Air for a powered glove reaches the back of the hand through one hose and is shared out there by a small hollow box made in two halves. Yours is the half toward the wrist.

The joint face is x = 0, with y across the hand and z = 0 at the crown of the underside, which is arched at 200 mm radius. The front half is ABS, 58 mm long and 10 mm high, with 2 mm walls. Inside its edge is a step that starts 0.9 mm in and is 0.9 mm deep. It feeds four fingers.

Your half takes the supply hose and the thumb's tube, both 6 mm outside and 4 mm inside, at y = ±23.5 mm and z = 3.65 mm, pointing straight back. Nothing may reach more than 12 mm behind the joint.

Pressure runs from −60 to 130 kPa, and the joint must never leak. 30,000 a year.

The halves have to become one airtight box, so mine is moulded in ABS like the front and welded to it. A tongue 0.8 mm high and 0.9 mm wide enters the front's step and lines up the two before welding. On the rim outside the tongue stands a pointed ridge 0.4 mm high and 0.5 mm wide, all the way round: it melts into the airtight seam, and with a flat rim the weld can leak. Until it melts it holds the halves 0.4 mm apart, and the tongue still reaches 0.4 mm into the step. Air gets round the tongue as far as the welded rim, so at 130 kPa it pushes them apart with about 447 mm² × 0.13 MPa = 58 N, spread round the whole edge.

The half is 4 mm deep with 2 mm walls, which leaves a channel 6 mm high and 2 mm deep on my side. Hose and tube push onto barbs 6 mm long, with a 4.06 mm stem and a 4.6 mm crest for the 4 mm bore. They end 10 mm behind the joint.

The crest is an undercut when the mould opens along the barbs, so two jaws close round them from the sides. The bores narrow from 2.4 mm at the root to 2.2 mm at the tip, so their pins draw out through the open side. The arch lets it meet the front half only one way up.

CAD program (CadQuery, mm):

```python
"""Manifold rear."""

import math
import cadquery as cq

HOSE_BORE = 4
BARB_LONG, BARB_BORE, BARB_GRIP, BARB_CREST = 6, 2.2, 0.06, 0.6  # stem and crest over the tube's bore
ARCH_R = 200
MANIFOLD_HALF, MANIFOLD_HIGH, MANIFOLD_DEEP, MANIFOLD_WALL = 29, 10, 4, 2  # each half
FEED_Y = 23.5
RIDGE_HIGH, RIDGE_WIDE, RIDGE_TIP, RIDGE_IN = 0.4, 0.5, 0.04, 0.45  # melts into the seam; its middle lies so far inside the outer edge
DRAFT = 1
SLOPE = math.tan(math.radians(DRAFT))


def turned(profile):
    """A solid of revolution about X from (x, radius) points."""
    return cq.Workplane("XY").polyline(profile).close().revolve(360, (0, 0), (1, 0))


def barb(bore, root=0):
    """From root to tip, for tube of that bore."""
    stem = (bore + BARB_GRIP) / 2
    return turned([
        (-root, 0),
        (-root, stem),
        (BARB_LONG / 2, stem),
        (BARB_LONG / 2, (bore + BARB_CREST) / 2),
        (BARB_LONG, bore / 2 - 0.1),
        (BARB_LONG, 0),
    ])


def arch(y, high):
    """Y and Z of the point so high over the arched underside."""
    return y, math.sqrt((ARCH_R + high) ** 2 - y * y) - ARCH_R


FEED_PORTS = [arch(side * FEED_Y, MANIFOLD_HIGH / 2) for side in (-1, 1)]  # hose, thumb


def manifold_outline(x, inset):
    """The manifold's arched outline at x, set in by so much."""
    middle = MANIFOLD_HIGH / 2
    radius = middle - inset
    end_y, end_z = arch(MANIFOLD_HALF - middle, middle)
    sin = end_y / (ARCH_R + middle)
    cos = (end_z + ARCH_R) / (ARCH_R + middle)
    top_y, top_z = end_y + radius * sin, end_z + radius * cos
    low_y, low_z = end_y - radius * sin, end_z - radius * cos
    tip_y, tip_z = end_y + radius * cos, end_z - radius * sin
    return (
        cq.Workplane("YZ", origin=(x, 0, 0))
        .moveTo(-top_y, top_z)
        .threePointArc((0, middle + radius), (top_y, top_z))
        .threePointArc((tip_y, tip_z), (low_y, low_z))
        .threePointArc((0, middle - radius), (-low_y, low_z))
        .threePointArc((-tip_y, tip_z), (-top_y, top_z))
        .close()
        .val()
    )


def manifold_slab(x0, in0, x1, in1):
    """The manifold's arched outline between two planes, set in by so much at each."""
    slab = cq.Solid.makeLoft([manifold_outline(x0, in0), manifold_outline(x1, in1)], True)
    return cq.Workplane(obj=slab)


def manifold_bore():
    return turned([(-2, 0), (-2, BARB_BORE / 2 + 0.1), (BARB_LONG, BARB_BORE / 2), (BARB_LONG, 0)])


outside = manifold_slab(0, 0, MANIFOLD_DEEP, MANIFOLD_DEEP * SLOPE)
room = manifold_slab(-1, MANIFOLD_WALL, MANIFOLD_DEEP - MANIFOLD_WALL, MANIFOLD_WALL + 0.1)
tongue = manifold_slab(-0.8, 1.1, 0, 1.05)
ridge = manifold_slab(-RIDGE_HIGH, RIDGE_IN - RIDGE_TIP / 2, 0, RIDGE_IN - RIDGE_WIDE / 2).cut(
    manifold_slab(-RIDGE_HIGH, RIDGE_IN + RIDGE_TIP / 2, 0, RIDGE_IN + RIDGE_WIDE / 2)
)

half = outside.union(tongue).union(ridge)
for y, z in FEED_PORTS:
    half = half.union(barb(HOSE_BORE, root=1).translate((MANIFOLD_DEEP, y, z)))
    half = half.cut(manifold_bore().translate((MANIFOLD_DEEP, y, z)))

result = half.cut(room)
```
